A plastic paint cup on a spray gun has a screw lid. A coned lip inside the lid is the main seal. This part is the second one: it keeps any paint that gets past the lip out of the thread, where it would dry and lock the lid.

- It lies in a ring-shaped channel under the lid's top, from 95.4 mm to 100.2 mm across.
- With the lid home, the cup's rim stops 1 mm below the channel's ceiling. The rim is flat, from 95.8 to 98 mm across, and turns against the part as the lid is tightened by hand.
- The only pressure is about 0.02 bar, from the paint itself.
- Paints and gun wash; opened and closed several times a day.
- Cheap enough to replace. 10,000 a year for new guns.

Painters close the lid by hand, and the coned lip already takes some of that effort. The gasket must therefore seal with very little force, which rules out solid rubber or plastic sheet.

Closed-cell polyethylene foam gives way easily, soaks up no paint and stands up to gun wash. At 1.5 mm thick it is squeezed to the 1 mm left above the rim, by a third. That takes up moulding errors in lid and cup.

It is die-cut from sheet as a plain ring, 95.8 mm inside and 99.8 mm outside. The inner edge matches the rim's and the outer edge reaches past it, so the whole rim bears on foam. The ring has 0.2 mm of room on each side in its channel. At 2 mm wide it is wider than thick, so the cutting die leaves a clean edge.

The model, in CadQuery:

```python
"""Lid gasket."""

import cadquery as cq

LID_GASKET_D, LID_GASKET_BORE, LID_GASKET_T = 99.8, 95.8, 1.5

d = LID_GASKET_D
hole = LID_GASKET_BORE
thickness = LID_GASKET_T

result = cq.Workplane("XY").circle(d / 2).circle(hole / 2).extrude(thickness)
```
